A glass code disc must turn with a motor's shaft at up to 3000 rpm, from cold to about 85 °C. This part carries it. Distances count rearward from the shaft's last shoulder.

- Shaft stub: 11.98 mm across, 10 mm long, M5 thread in its end
- A 3 mm pin stands in the shoulder, 9.2 mm off the axis, and ends at 14 mm. It must reach the disc, to set its angle.
- Disc: 44 mm across, 1 mm thick, bore 14.2 mm, with a slot for the pin. Its front face belongs at 13 mm.
- The disc is shifted by a few hundredths to centre its track, then fixed with elastic adhesive. Its height may not depend on the adhesive.
- Fixed parts leave an opening of 25.5 mm from 2 to 4.5 mm, and 30 mm from there to the disc and again behind it, up to a circuit board at 17.6 mm, whose bore is 12 mm.
- 12,000 a year

Glass and metal are bonded here over a wide range of temperature, so the hub is ferritic stainless 430, which grows much as glass does. Everything that matters is round and concentric, which makes it a turned part.

A 12 mm bore fits the stub with 0.02 mm of play. Its floor stops on the stub's end, and the mouth stays 1 mm off the shoulder, so one face alone sets the disc's height. An M5 screw through a 5.5 mm hole clamps it.

The disc rests on a land 23 mm across. Outside it, the 28 mm flange lies 0.1 mm lower, and that gap holds the adhesive: glass on metal gives the height, adhesive only the hold. A 14 mm pilot leaves 0.1 mm all round for centring.

The pin passes through a 3.1 mm hole, between bore and outside, into the disc's slot. The body is 24 mm across and clears the opening by 0.75 mm.

The model, in build123d:

```python
"""Encoder hub.

z grows rearward from the hub's mouth, which lies 1 mm behind the shaft's shoulder.
STUB_TO, HUB_AT and DISC_AT count from the motor's mounting face, 142 mm before the shoulder.
"""

from build123d import *

LEAD_IN = 0.5
M5_HOLE = 5.5
STUB_D = 12
STUB_TO = 152
HUB_AT = 143
HUB_D = 24
HUB_FLANGE = (28, 2)
HUB_PILOT = (14, 2)
HUB_LAND = (23, 0.1)  # the disc lies on this land; outside it is a gap for elastic adhesive
HUB_PIN_PLACE = (0, 9.2)
HUB_PIN_SOCKET = 3.1
DISC_AT = 155


def half_section(*points):
    """What is revolved about z: corners as (radius, z), or (radius, z, fillet)."""
    with BuildSketch(Plane.XZ) as section:
        Polygon(*[p[:2] for p in points], align=None)
        for r, z, radius in (p for p in points if len(p) == 3):
            fillet(section.vertices().sort_by_distance((r, z, 0))[0], radius)
    return section.sketch


def hub_outline():
    """(radius, z) along the outside, from the mouth to the face under the screw."""
    r, disc = HUB_D / 2, DISC_AT - HUB_AT
    (flange, thick), (land, gap), (pilot, high) = HUB_FLANGE, HUB_LAND, HUB_PILOT
    return [(r - 0.3, 0), (r, 0.3), (r, disc - thick), (flange / 2, disc - thick), (flange / 2, disc - gap), (land / 2 + LEAD_IN, disc - gap), (land / 2, disc),
            (pilot / 2, disc), (pilot / 2, disc + high - 0.3), (pilot / 2 - 0.3, disc + high)]


bore, floor, top = STUB_D / 2, STUB_TO - HUB_AT, hub_outline()[-1][1]
with BuildPart() as hub:
    revolve(half_section(*hub_outline(), (0, top), (0, floor), (bore, floor, 0.2), (bore, LEAD_IN), (bore + LEAD_IN, 0)))
    Hole(M5_HOLE / 2)
    with Locations(HUB_PIN_PLACE):
        Hole(HUB_PIN_SOCKET / 2)

result = hub.part
```
